- What it does: unlocks surgical locking pliers. One gloved finger pulls its tail toward the moving handle, in which it is pinned, and its front end pushes a locked link back by about 15°.
- Datum: its 3.5 mm pin in the handle; x toward the tail, y toward the handle's back. All positions are for the locked tool.
- The link turns about (−25.5, −1.3). Its straight edge passes through (−13.5, −3.2) and falls 33° toward the tail.
- This lever is also the link's stop: it must fill the space between that edge and a handle face at y = 6, x −11 to −8.
- The handle's channel is 7.15 mm wide, has its tail floor at y = 9.8 and ends at x = 110.
- The fixed handle's edge runs from (35, −24) to (96, −31); the finger goes between.
- Finger load: 50 N.
- Washed and steam sterilised; 400 a year.

The finger has 50 N, and the link needs a strong push first and a long one after. The tail therefore reaches 99 mm behind the pin, while the toe first touches the link with a lever of 9.6 mm: 50 × 99 / 9.6 gives about 515 N. The toe's face is a rocker of 15 mm radius. As it rolls up the link's edge, its lever grows and so does the throw.

Locked, the toe fills the gap between link and handle face, so it is the stop as well.

The tail is a bar 3.5 mm deep and 7 mm wide, with round ends. Where it reaches that depth, 63 mm from the tip, it has 50 × 63 / 13.96 = 226 MPa, its rounded edges counted. Being slim, it leaves 17 mm for the finger.

All of it is one flat profile, so it is laser-cut from 420 stainless plate and drilled, and the toe and the tail's rounded edges are milled. It is then hardened to 48 HRC and ground on its sides for a free fit in the channel. Last, the scale is polished off its rim and out of its hole and the lever is passivated, or it would rust in the steam.

Sharp edges could cut the glove that pulls on the tail with 50 N. The tail's four long edges and the two round its tip are therefore rounded to 0.5 mm, which raises its stress from 220 MPa to 226 MPa. The rounding starts 5 mm behind the pin, where the handle's cheeks still cover the lever.

The part in CadQuery (millimetres):

```python
"""Release lever.

The origin lies 42 mm in front of the lever's pin and 9.5 mm toward the handle's back; x and y run as in the brief.
The lever is drawn 6 degrees from its locked place, with its tail turned toward the handle.
"""

from math import acos, asin, atan2, cos, degrees, hypot, radians, sin
import cadquery as cq

BLADE = 7
SMALL_D = 3.5
HEEL_R = 3.5  # radius of the link's far end
FLOOR = -3.5
TOGGLE_PIN, LEVER_PIN = (16.5, -10.8), (42, -9.5)
LINK, LINK_EYE_R = 50.3, 5  # the link's length between centres, and the radius of its end at the pin
OVER_CENTRE = 0.4  # locked, the link's pin lies so far past dead centre
LEVER_R = 1.75
LEVER = [(LEVER_PIN, 3), ((78, -9), LEVER_R), ((122, -11.2), LEVER_R), ((141, -11.4), LEVER_R)]
ROCKER_AT, ROCKER_R, ROCKER_ANGLE = 7, 15, 30  # its corner along the link's back, its radius and its arc
TOE_HEEL, TOE_REAR, TOE_R = 12.2, 35, 2  # its ends on the link's back and on the floor
LEVER_REST = 6
TAIL_EDGE_R, ROUND_FROM = 0.5, LEVER_PIN[0] + 5  # for the glove; the rounding starts between the handle's cheeks
BEND_L = 1  # the tail's straight sides stop so far short of its two slight bends, and arcs join them


def heading(p, q):
    return degrees(atan2(q[1] - p[1], q[0] - p[0]))


def span(p, q):
    return hypot(q[0] - p[0], q[1] - p[1])


def polar(p, r, angle):
    return p[0] + r * cos(radians(angle)), p[1] + r * sin(radians(angle))


def turned(p, angle, origin=(0, 0)):
    return polar(origin, hypot(*p), heading((0, 0), p) + angle)


ARM, ARM_ANGLE = hypot(*TOGGLE_PIN), heading((0, 0), TOGGLE_PIN)
LINK_LOCKED = ARM_ANGLE + degrees(asin(OVER_CENTRE / ARM) + asin(OVER_CENTRE / LINK))  # to the handle
LINK_TAPER = degrees(asin((LINK_EYE_R - HEEL_R) / LINK))
LINK_BACK = LINK_LOCKED - LINK_TAPER
ROCKER, TOE_FRONT = turned((ROCKER_AT, LINK_EYE_R), LINK_BACK, TOGGLE_PIN), LINK_BACK + 180 - ROCKER_ANGLE
TOE = [(*turned((TOE_HEEL, LINK_EYE_R), LINK_BACK, TOGGLE_PIN), TOE_R), (*ROCKER, ROCKER_R),
       (*polar(ROCKER, (FLOOR - ROCKER[1]) / sin(radians(TOE_FRONT)), TOE_FRONT), TOE_R), (TOE_REAR, FLOOR, TOE_R)]


def rounded(corners):
    body = cq.Workplane("XY").polyline([c[:2] for c in corners]).close().extrude(BLADE / 2, both=True)
    for x, y, r in corners:
        if r:
            body = body.edges("|Z").edges(cq.selectors.NearestToPointSelector((x, y, 0))).fillet(r)
    return body


def tail_side(side):
    """The ends of the three straight parts of one long side, from the pin to the tip."""
    ends = []
    for (p, r), (q, s) in zip(LEVER, LEVER[1:]):
        angle = heading(p, q) + side * degrees(acos((r - s) / span(p, q)))
        ends += [polar(p, r, angle), polar(q, s, angle)]
    for i, other in ((1, 0), (2, 3), (3, 2), (4, 5)):
        ends[i] = polar(ends[i], BEND_L, heading(ends[i], ends[other]))
    return ends


def tail_bar():
    """The bar from the pin to the tip, with round ends. Arcs lead through its bends, so that the rounding can follow."""
    (pin, r), (tip, s) = LEVER[0], LEVER[-1]
    upper, lower = tail_side(1), tail_side(-1)
    return (
        cq.Workplane("XY")
        .moveTo(*upper[0])
        .threePointArc(polar(pin, -r, 0), lower[0])
        .lineTo(*lower[1])
        .tangentArcPoint(lower[2], relative=False)
        .lineTo(*lower[3])
        .tangentArcPoint(lower[4], relative=False)
        .lineTo(*lower[5])
        .threePointArc(polar(tip, s, 0), upper[5])
        .lineTo(*upper[4])
        .tangentArcPoint(upper[3], relative=False)
        .lineTo(*upper[2])
        .tangentArcPoint(upper[1], relative=False)
        .close()
        .extrude(BLADE / 2, both=True)
    )


def lever_blade():
    """The toe is drawn as it lies when locked, and turned with the lever."""
    (x, y), r = LEVER[0]
    blade = rounded([*TOE, (x, y + r, 0), (x, y - r, 0)]).rotate((x, y, 0), (x, y, 1), LEVER_REST)
    return blade.union(tail_bar())


def round_tail(blade):
    """Rounds the tail's long edges and its tip."""
    behind = cq.Workplane("XY", origin=(ROUND_FROM, 0, 0)).box(150, 50, 50, centered=(False, True, True))
    tail = blade.intersect(behind).faces("|Z").edges("not <X").fillet(TAIL_EDGE_R)
    return blade.cut(behind).union(tail)


result = round_tail(lever_blade()).faces(">Z").workplane(origin=(*LEVER_PIN, 0)).hole(SMALL_D)
```
